Staff push a serving robot by a plastic loop that bridges its front and rear pillars, and this piece gives the loop its strength: 100 N at z = 1,200 in any horizontal direction, heights being from the floor and x from the robot's axis. Each pillar ends at z = 1,000 in an outward-facing channel 40 mm wide, its floor at x = ±215, with M5 threads at y = ±11, z = 963 and 988. Inside the loop there is room from x = 204 to 224 on each side and from z = 1,184.5 to 1,197.5 on top, with corner radii of 62.5 inside and 72.5 outside; M3 screws pass upward at (±110, ±25), and 3.5 mm screws for a screen pass forward at y = ±20, z = 1,010 and 1,100. It stays dry, and 1,000 are needed a year.

The room is a thin, curved gap, and a flat strip bent to a U fills it. It is cut by laser from 5 mm 5052-H32, an aluminium that bends well, and the two corners are rolled to 65 mm inside.

The strip is 70 mm wide, but below z = 1,002 the legs narrow to 39 mm to enter the channels. The weakest section lies there, at the upper screw holes. If each leg took half the push on its own, it would see 50 N × 212 mm = 10.6 N m on 28 mm of net width. That is 91 MPa, against a yield of about 160.

Two screws one above the other on each side of a leg hold it square in its channel. The legs are alike, with the screen's holes in both, so the core fits either way round. Holes in the top let the M3 screws clamp the plastic loop to the metal.

The model, in build123d:

```python
"""Handle core."""

from build123d import *

UP = (Align.CENTER, Align.CENTER, Align.MIN)
SIDES = (1, -1)
CLEAR = {3: 3.4, 4: 4.5, 5: 5.5, 6: 6.6}  # clearance holes, ISO 273 medium


def corners(x, y):
    return [(x, y), (x, -y), (-x, y), (-x, -y)]


WALL = 2.5
BODY_R = 232  # pillars and loop lie on this cylinder
HEIGHT = 1200
PILLAR_X = 204.5
LOOP_T = 18
LOOP_SCREW = (110, 25)
HEAD_SCREWS = [(s * 20, z) for s in SIDES for z in (1010, 1100)]
SPINE_X, SPINE_TOP = PILLAR_X + WALL, 1000
SPINE_WEB = 8
SPINE_CHANNEL = 40
BEAM_BOLT_Y = 11
CORE_T, CORE_W, CORE_R, CORE_Z = 5, 70, 65, 940
CORE_X, CORE_TOP = SPINE_X + SPINE_WEB, HEIGHT - LOOP_T + WALL
CORE_SCREW_Z = (963, 988)
CORE_SCREWS = [(s * BEAM_BOLT_Y, z) for s in SIDES for z in CORE_SCREW_Z]


def fold(points, thickness, radius=0):
    """The section of a bent sheet. points run along one face, as sharp corners; the metal lies to their left."""
    points, radius = [Vector(p) for p in points], radius or thickness
    ways = [(b - a).normalized() for a, b in zip(points, points[1:])]
    left = [Vector(-w.Y, w.X) for w in ways]
    other = [p + (a + b) * (thickness / (1 + a.dot(b))) for p, a, b in zip(points, [left[0], *left], [*left, left[-1]])]
    with BuildSketch() as section:
        with BuildLine():
            Polyline(*points, *other[::-1], close=True)
        make_face()
        for k in range(1, len(points) - 1):
            inner, outer = (other[k], points[k]) if ways[k - 1].cross(ways[k]).Z > 0 else (points[k], other[k])
            fillet(section.vertices().sort_by_distance(inner)[0], radius)
            fillet(section.vertices().sort_by_distance(outer)[0], radius + thickness)
    return section.sketch


CORE_FOLD = [(-CORE_X, CORE_Z), (-CORE_X, CORE_TOP), (CORE_X, CORE_TOP), (CORE_X, CORE_Z)]

with BuildPart() as part:
    with BuildSketch(Plane.XZ):
        add(fold(CORE_FOLD, CORE_T, CORE_R))
    extrude(amount=CORE_W / 2, both=True)
    with BuildSketch(Plane.YZ):
        with Locations([(s * (SPINE_CHANNEL / 2 - 0.5 + CORE_W / 2), SPINE_TOP + 2) for s in SIDES]):  # the legs go into the pillars' channels
            RectangleRounded(CORE_W, 2 * CORE_W, 2.5, align=(Align.CENTER, Align.MAX))
        with Locations(CORE_SCREWS):
            Circle(CLEAR[5] / 2)
        with Locations(HEAD_SCREWS):
            Circle(2)
    extrude(amount=BODY_R, both=True, mode=Mode.SUBTRACT)
    with Locations([(x, y, CORE_TOP) for x, y in corners(*LOOP_SCREW)]):
        Cylinder(2, CORE_T, align=UP, mode=Mode.SUBTRACT)

result = part.part
```
